To see a stair edge, a robot mop has a small sensor in each of its three corners, looking down and outward at 45°; this piece carries the sensor's board at that slant and keeps the lamp's light from reaching the receiver directly (60,000 a year). With the origin in the middle between lamp and receiver on the board's underside, and in mm, these two hang at x ±4.2, 5.3 deep, and look along −z; the board is 11 wide, runs from x −21.5 to 8 and takes a 2.2 screw at x −10.2. The chassis offers a level face, at 45° to the board, climbing toward +y and +z and passing through y 4.2, z −2.7; on that line stand an upright 2.2 screw at x 13 and an upright 1.8 peg at x 19.

Lamp and receiver each get a tunnel of 5.3 x 4.9 mm with about 2.4 mm of wall between them. The tunnels are 7 mm long, 1.7 mm more than the parts in them, so light can't cross at the mouth. Black ABS stops it passing through the wall.

A 4.8 mm boss beside the tunnels takes the board's screw. On the other side a 2 mm wing, slanted at 45°, lies flat on the chassis and so sets the angle without any adjustment. Screw and peg 6 mm apart keep the hood from turning.

Their holes would normally run square to the wing, and that would need a slide in the mould. I make them slots along the tunnels instead, long enough for the upright screw and peg to pass at 45°. The whole piece then leaves the mould in one straight pull, though one patch needs a fill for that. The tunnels' block narrows by 0.1 mm a side from the board down to the mouths, so its plain end wall would overhang the upper mould half above the wing by up to 0.07 mm. I fill that patch out, round corner included, so that it leans the other way, 0.6° in toward the tunnels as it rises from the wing to the board. It ends flush with the flat wall at the board and stands 0.13 mm proud of it at the wing's low edge.

The model, in CadQuery:

```python
"""Drop hood. Two tunnels, a boss for the board, and the wing that sets their slant; z = 0 is the board's underside."""

from math import cos, radians, sin, tan
import cadquery as cq

THIN = 2
DRAFT = 0.6
GAP = 0.3
SMALL_PILOT, SMALL_BOSS, SMALL_CLEAR = 1.8, 4.8, 2.5
DROP_TILT = 45
DROP_BOARD, DROP_SCREW, DROP_HOOD = (-21.5, 8, -5.5, 5.5), (-10.2, 0), (16.4, 7.8, 7)
WING_AT, WING, WING_SCREW, WING_PEG = (3.5, -2), (21.5, 4, 5.5), 13, 19  # the hood's level foot: y, z of its middle; its end, and its reach in and out
EYE_X = 4.2


def slab(x0, x1, y0, y1, z0, z1):
    return cq.Workplane("XY", origin=(x0, y0, z0)).box(x1 - x0, y1 - y0, z1 - z0, centered=False)


def post(d, root, end, at=(0, 0)):
    """A round post or core pin, d across at its free end and drafted toward its root."""
    height = abs(end - root)
    return cq.Workplane(obj=cq.Solid.makeCone(
        d / 2 + height * tan(radians(DRAFT)), d / 2, height,
        cq.Vector(*at, root), cq.Vector(0, 0, end - root),
    ))


def pilot(d, mouth, floor, at=(0, 0)):
    """A cored hole for a tapping screw: d across 4 under its mouth, and drafted."""
    return post(d - 2 * (mouth - floor - 4) * tan(radians(DRAFT)), mouth + 1, floor, at)


def web(w, h, root, end, at=(0, 0)):
    """A drafted rib, w by h at its free end."""
    grow = 2 * abs(end - root) * tan(radians(DRAFT))
    return (
        cq.Workplane("XY", origin=(*at, root))
        .rect(w + grow, h + grow)
        .workplane(offset=end - root)
        .rect(w, h)
        .loft(ruled=True)
    )


WING_FRAME = cq.Plane(
    origin=(0, *WING_AT),
    xDir=(1, 0, 0),
    normal=(0, -sin(radians(DROP_TILT)), cos(radians(DROP_TILT))),
)

wide, deep, long = DROP_HOOD
end, inward, outward = WING
inner = wide / 2 - 1.3

top = cq.Sketch().rect(wide, deep).vertices().fillet(2)
bottom = cq.Sketch().rect(wide - 0.2, deep - 0.2).vertices().fillet(1.9)
hood = (
    cq.Workplane("XY")
    .placeSketch(bottom.moved(cq.Location((0, 0, -long))), top)
    .loft(ruled=True)
    .union(post(SMALL_BOSS, 0, -long, DROP_SCREW))
)
wing = (
    cq.Workplane(WING_FRAME)
    .moveTo((inner + end) / 2, (inward - outward) / 2)
    .box(end - inner, inward + outward, THIN)
)
hood = hood.union(wing)

# above the wing the end wall is filled out to lean in as it rises, so that the upper mould half comes off it
foot = WING_FRAME.toWorldCoords((0, -outward, THIN / 2))  # the low edge of the wing's upper face
patch = [
    cq.Vector(wide / 2 - z * tan(radians(DRAFT)), foot.y + y, z)
    for y, z in ((0, foot.z), (-0.7, 0), (6, 0))
]
filling = cq.Solid.extrudeLinear(cq.Wire.makePolygon(patch, close=True), [], cq.Vector(-2, 0, 0))
hood = hood.union(cq.Workplane(obj=filling).intersect(slab(inner, end, -deep, deep, -long, 1)))

hood = hood.cut(slab(0, DROP_BOARD[1] + GAP, 0, deep, 0, THIN))
for way in (1, -1):
    hood = hood.cut(web(5.3, 4.9, -long - 1, 1, (way * (EYE_X - 0.3), 0)))
hood = hood.cut(pilot(SMALL_PILOT, 0, 1 - long, DROP_SCREW))
for x, d in ((WING_SCREW, SMALL_CLEAR), (WING_PEG, SMALL_PILOT + 0.1)):  # slots along the tunnels, through which screw and peg pass upright
    hood = hood.cut(web(d, (d + THIN) * cos(radians(DROP_TILT)) + 0.1, -long, 3, (x, WING_AT[0])))

result = hood
```
